- Spreads the push of a powered shank over the wearer's shin. Two a machine, 120 a year.
- Datum: middle of the front of a metal band that carries the plate on its inside.
- The band is 44 mm high. Inside, it has a 30 mm flat and runs on at each side in a 50 mm radius.
- The band is riveted on with four 4 mm rivets, 16 apart sideways and 26 in height.
- Two calf straps of 38 mm webbing cross the plate's outside, 42 above and below the middle, each held there by one 4 mm rivet.
- A 6 mm foam pad is bonded inside.
- Force on the shin: 350 N in steady use, 600 N at peak.
- Sweat, and wiping with disinfectant.

The band alone would press on a strip 44 mm high. I back the pad with a plate 130 mm high, which also reaches 4 mm past both straps, so no webbing edge meets the shin.

ABS sheet, 3 mm thick, is stiff enough to spread the load and light on a swinging leg. Seen from the front the plate is about 94 mm wide, so 600 N comes to roughly 50 kPa on average.

It is cut flat and shaped over a form: a 30 mm flat with 40° of curve at each side. The inner radius is 47 mm, so the outside is 50 and lies snugly in the band. I stop at 40° because the push comes from the front.

Six 4.2 mm holes take the rivets, all in the flat, where their heads seat squarely.

The model, in CadQuery:

```python
"""Shin plate.

X points forward, away from the shin, Y across it and Z along it.
The middle of the band's front, on its inside face, lies at (90, 71, 0).
"""

import math
import cadquery as cq

CALF_STRAP_Y = 42
RIVET_HOLE = 4.2


def polar(radius, angle, centre=(0, 0)):
    return (
        centre[0] + radius * math.cos(math.radians(angle)),
        centre[1] + radius * math.sin(math.radians(angle)),
    )


def span(size, middle=0.0):
    return middle - size / 2, middle + size / 2


CUFF_T = 6
SHIN_R = 50
SHIN_WRAP = 40
SHIN_BEND = (40, CUFF_T + SHIN_R)  # the centre of the band's first bend
SHIN_FLAT = 30
SHIN_END_BEND = (SHIN_BEND[0], SHIN_BEND[1] + SHIN_FLAT)  # the centre of its second bend
SHIN_FRONT, SHIN_MIDDLE = SHIN_BEND[0] + SHIN_R, SHIN_BEND[1] + SHIN_FLAT / 2
SHIN_RIVETS = [(y, z) for y in span(16) for z in span(26)]  # from the middle of the front
SHIN_T = 3
SHIN_INNER_R = SHIN_R - SHIN_T

plate = (
    cq.Workplane("XY")
    .moveTo(*polar(SHIN_R, -SHIN_WRAP, SHIN_BEND))
    .threePointArc(polar(SHIN_R, -SHIN_WRAP / 2, SHIN_BEND), polar(SHIN_R, 0, SHIN_BEND))
    .lineTo(*polar(SHIN_R, 0, SHIN_END_BEND))
    .threePointArc(polar(SHIN_R, SHIN_WRAP / 2, SHIN_END_BEND), polar(SHIN_R, SHIN_WRAP, SHIN_END_BEND))
    .lineTo(*polar(SHIN_INNER_R, SHIN_WRAP, SHIN_END_BEND))
    .threePointArc(polar(SHIN_INNER_R, SHIN_WRAP / 2, SHIN_END_BEND), polar(SHIN_INNER_R, 0, SHIN_END_BEND))
    .lineTo(*polar(SHIN_INNER_R, 0, SHIN_BEND))
    .threePointArc(polar(SHIN_INNER_R, -SHIN_WRAP / 2, SHIN_BEND), polar(SHIN_INNER_R, -SHIN_WRAP, SHIN_BEND))
    .close()
    .extrude(130 / 2, both=True)
)

holes = (
    cq.Workplane("YZ", origin=(SHIN_FRONT, SHIN_MIDDLE, 0))
    .pushPoints(SHIN_RIVETS + [(0, z) for z in span(2 * CALF_STRAP_Y)])
    .circle(RIVET_HOLE / 2)
    .extrude(-SHIN_T)
)

result = plate.cut(holes)
```
